- A quarter turn of a hand lever sets or frees a microtome's wheel brake. This part links the lever to the tappet that presses the pad.
- Datum: where the upright tappet's axis crosses the shaft's; distances run outward.
- Bearing: a plain 12 mm bore in cast iron, from 8 mm inside the datum to 26 mm outside, entered from outside.
- The tappet is 12 mm thick. Its flat foot stands 5.9 mm above the shaft axis when braked and must drop at least 2 mm when freed. It pushes down with up to 270 N.
- The brake must stay on by itself.
- An M5 screw comes up from below at 12.5 mm, its tip 4 mm under the axis. It should hold the shaft in and limit its turn to 90°.
- The lever, 9 mm thick with an 8 mm hole, sits at 38 to 47 mm.
- Wiped with ethanol. 300 a year.

An eccentric pin on the inner end does the lifting. Since everything enters through the 12 mm bore, throw and pin radius together must stay under 6 mm: 2.5 mm of throw with a 6.92 mm pin gives 5.96.

Braked, the pin stands 8° past top centre, so the tappet's load holds it on its stop. A 90° turn lowers the foot by 2.5 × (cos 8° - sin 8°) = 2.1 mm. Bending at the pin's root is 270 N × 6.3 mm, about 52 MPa, well within stainless 303, which also turns easily and stands ethanol.

The stop screw's tip stands in a notch 5.4 mm long. Its ends hold the shaft in place, and its flat, 1.06 mm from the axis, meets the tip at 45° to either side.

The outer end steps down to 8 mm and is knurled, so the lever is pressed on without a screw. The shaft is turned from bar; pin and notch are milled.

CAD program (CadQuery, mm):

```python
"""Brake shaft, as it stands when braked. z runs outward from the machine's middle plane, y is up; the brief's datum is at z = 120."""

from math import cos, radians, sin
import cadquery as cq

PLAY = 0.04
GRIP = 0.03
BRAKE_Y = -120
BRAKE_STOP_Y = -132.5
BRAKE_LEVER_AT = (158, 167)
BRAKE_THROW = 2.5
BRAKE_PAST = 8
BRAKE_TURN = 90
BRAKE_PIN = 2 * (6 - BRAKE_THROW - PLAY)


def polar(radius, angle, centre=(0, 0)):
    return centre[0] + radius * cos(radians(angle)), centre[1] + radius * sin(radians(angle))


r, inner, (z0, z1) = 6 - PLAY / 2, 6.3 - BRAKE_Y, BRAKE_LEVER_AT

shaft = (
    cq.Workplane("XZ")
    .polyline([(0, inner), (r, inner), (r, z0), (4 + GRIP / 2, z0), (4 + GRIP / 2, z1 - 0.4), (3.6, z1), (0, z1)])
    .close()
    .revolve(360, (0, 0, 0), (0, 1, 0))
)

pin = (
    cq.Workplane("XY", origin=(0, 0, inner))
    .center(*polar(BRAKE_THROW, 90 - BRAKE_PAST))
    .circle(BRAKE_PIN / 2)
    .extrude(-11)
)

# the stop screw's tip stands in this notch
notch = (
    cq.Workplane("XY")
    .box(7 - 1.06, 2 * 7, 2 * 2.7, centered=(False, True, True))
    .translate((1.06, 0, -BRAKE_STOP_Y))
    .rotate((0, 0, 0), (0, 0, 1), -90 - BRAKE_TURN / 2)
)

result = shaft.union(pin).cut(notch)
```
